- Two of these hold a small mirror at a fixed angle in a slide loader's bar-code reader.
- Hood: a flat inner face of thin sheet, 40 wide. The seats are glued to it, 20 apart.
- Mirror: glass, 30 x 8 x 1, under 1 g, glued by its back. It stands at 36 degrees to the hood's face, with the middle of its back 3 to 4 mm off that face.
- Both seats must have the same angle, or the mirror rocks while the glue sets.
- The head swings at up to 120 degrees/s. The mirror is never adjusted afterwards.
- Clean, dry room at 15 to 30 °C.
- 50 a year.

The angle is the whole function, so I put it in the outline of a flat part and let the laser cut it. Both seats come from the same contour in the same sheet, so their angles agree. Milling a wedge, or folding tabs to 36 degrees, would add a set-up or a bend error.

The base is 6.5 mm long. The sloping edge is then 6.5 / cos 36° = 8.0 mm, the full width of the mirror. The thin end is 1.3 mm high instead of running out to a point, which gives the glue an edge to hold and puts the middle of the mirror's back 3.7 mm off the hood.

The sheet is 3 mm 5052 aluminium, so each seat offers a glue strip 3 mm wide on both faces. That is plenty for a mirror of under 1 g. The seats stay uncoated.

The part in OpenSCAD (millimetres):

```openscad
// Mirror seat.

$fn = 96;

SEAT_L = 6.5;
SEAT_TOE = 1.3;
SEAT_T = 3;
SEAT_ANGLE = 36;

linear_extrude(height = SEAT_T, center = true)
    polygon([
        [0, 0],
        [SEAT_L, 0],
        [SEAT_L, SEAT_TOE + SEAT_L * tan(SEAT_ANGLE)],
        [0, SEAT_TOE]
    ]);
```
